- Closes either end of a steel spacer tube in an audio stand and seats it against a glass shelf.
- Datum: the face on the glass. The tube's end lies 5 mm from it.
- Tube: 38 mm outside, bore 36.4 ±0.3 mm with a small weld bead. The cap must stay on in handling.
- Shelf: 5 mm glass with a 12 mm hole, shared with a second cap from the other side. Some caps meet a metal disc instead, with a recess 12 mm across and 2.5 mm deep.
- An 8 mm steel rod runs through the hole. It must not touch the glass, and the tube must be centred on it.
- During building the rod may reach the cap from inside the tube, off centre and out of sight. It must find its way out.
- Load: 780 N from the tube's end, for years, at room temperature.
- 480,000 a year.

Nearly half a million a year justifies a moulding that does every job at once. ABS suits the lasting load: 780 N on the tube's 93.5 mm² end is 8 MPa, and ABS creeps less than polypropylene.

A 5 mm rim spaces the tube from the glass. The 18 mm spigot is 35.6 mm across, clear of the smallest bore. Three sawtooth ring ribs of 36.9 mm crush to suit the tolerance.

A collar 11.4 mm across and 2 mm high enters the glass. Two of them leave 1 mm between them in a 5 mm shelf. The 8.5 mm hole centres the cap on the rod.

Inside, twelve webs slope at about 36 degrees to the axis, from the spigot's end to the hole. Their gaps stay under 7.5 mm, so an 8 mm rod slides down them and cannot drop between. Webs also avoid the thick section that a solid funnel would need. Walls and webs are drafted for release.

The model, in FreeCAD:

```python
"""Spacer cap."""

import FreeCAD as App
import Part
from FreeCAD import Vector
from math import radians, tan

TUBE_D = 38
TUBE_WALL = 0.8  # cold-sized welded tube
TUBE_BORE = TUBE_D - 2 * TUBE_WALL
RIM_H = 5
WALL = 2.5
DRAFT = 1  # degrees
SPIGOT_D = 35.6  # between the ribs; clears the smallest bore and its weld bead
SPIGOT_BORE = 31.5  # at its narrow end
SPIGOT_L = 18
RIB_PITCH = 5  # ring ribs with a sawtooth section
RIB_GRIP = 0.5  # interference on the diameter; the ribs crush to suit a bore of +-0.3
RIB_LEAD = 1  # length of the flank that leads in
RIB_BACK = 0.1  # length of the flank that holds
ROOT_R = 0.7  # inside corners
COLLAR_D = 11.4
COLLAR_H = 2
COLLAR_LEAD = 0.5
CAP_HOLE = 8.5  # centres the spacer on the rod
HUB_D = 12.5
HUB_H = 7
WEBS = 12  # too close for the rod to drop between them
WEB_T = 1.5
WEB_DRAFT = 0.5  # degrees
MOUTH_LAND = 0.5  # left on the spigot's end


def taper(height, draft=DRAFT):
    """What the draft takes off a radius over this height."""
    return height * tan(radians(draft))


def turned(points):
    """A solid of revolution about Z from (radius, z) points."""
    outline = Part.makePolygon([Vector(r, 0, z) for r, z in points + points[:1]])
    return Part.Face(outline).revolve(Vector(0, 0, 0), Vector(0, 0, 1), 360)


def ribbed_ring(length=SPIGOT_L, bore=SPIGOT_BORE):
    """A rim on z = 0, and a spigot whose crush ribs grip the tube's bore."""
    top = RIM_H + length
    root, crest = SPIGOT_D / 2, (TUBE_BORE + RIB_GRIP) / 2
    points = [(bore / 2, 0), (TUBE_D / 2 - taper(RIM_H), 0), (TUBE_D / 2, RIM_H), (root, RIM_H)]
    for z in range(RIM_H + RIB_PITCH, top, RIB_PITCH):
        points += [(root, z - RIB_BACK), (crest, z), (root, z + RIB_LEAD)]
    points += [(root, top), (bore / 2 + taper(top), top)]
    return turned(points)


def collar():
    """It reaches from inside the cap's floor to below z = 0, into the hole in the glass."""
    r = COLLAR_D / 2
    return turned([
        (0, -COLLAR_H),
        (r - COLLAR_LEAD, -COLLAR_H),
        (r, -COLLAR_H + COLLAR_LEAD),
        (r, WALL),
        (0, WALL),
    ])


top = RIM_H + SPIGOT_L
inner, outer = HUB_D / 2 - WEB_T, SPIGOT_BORE / 2 + WEB_T
entry = CAP_HOLE / 2 + taper(COLLAR_H + RIM_H)
mouth = SPIGOT_D / 2 - MOUTH_LAND

floor = Part.makeCylinder(outer, WALL)
hub = turned([(0, 0), (HUB_D / 2 + taper(HUB_H), 0), (HUB_D / 2, HUB_H), (0, HUB_H)])

foot = WEB_T / 2
tip = foot - taper(top - WALL, WEB_DRAFT)
section = Part.makePolygon([
    Vector(inner, -foot, WALL),
    Vector(inner, foot, WALL),
    Vector(inner, tip, top),
    Vector(inner, -tip, top),
    Vector(inner, -foot, WALL),
])
web = Part.Face(section).extrude(Vector(outer - inner, 0, 0))
webs = [web.rotated(Vector(0, 0, 0), Vector(0, 0, 1), i * 360 / WEBS) for i in range(WEBS)]

bore = turned([(0, -COLLAR_H), (entry, -COLLAR_H), (CAP_HOLE / 2, RIM_H), (mouth, top), (0, top)])

cap = ribbed_ring().multiFuse([floor, hub, collar()] + webs).cut(bore).removeSplitter()

# the edges that lie in the floor's upper face
floor_edges = [
    e for e in cap.Edges
    if e.BoundBox.ZMin > WALL - 0.1 and e.BoundBox.ZMax < WALL + 0.1
]
result = cap.makeFillet(ROOT_R, floor_edges)
Part.show(result)
```
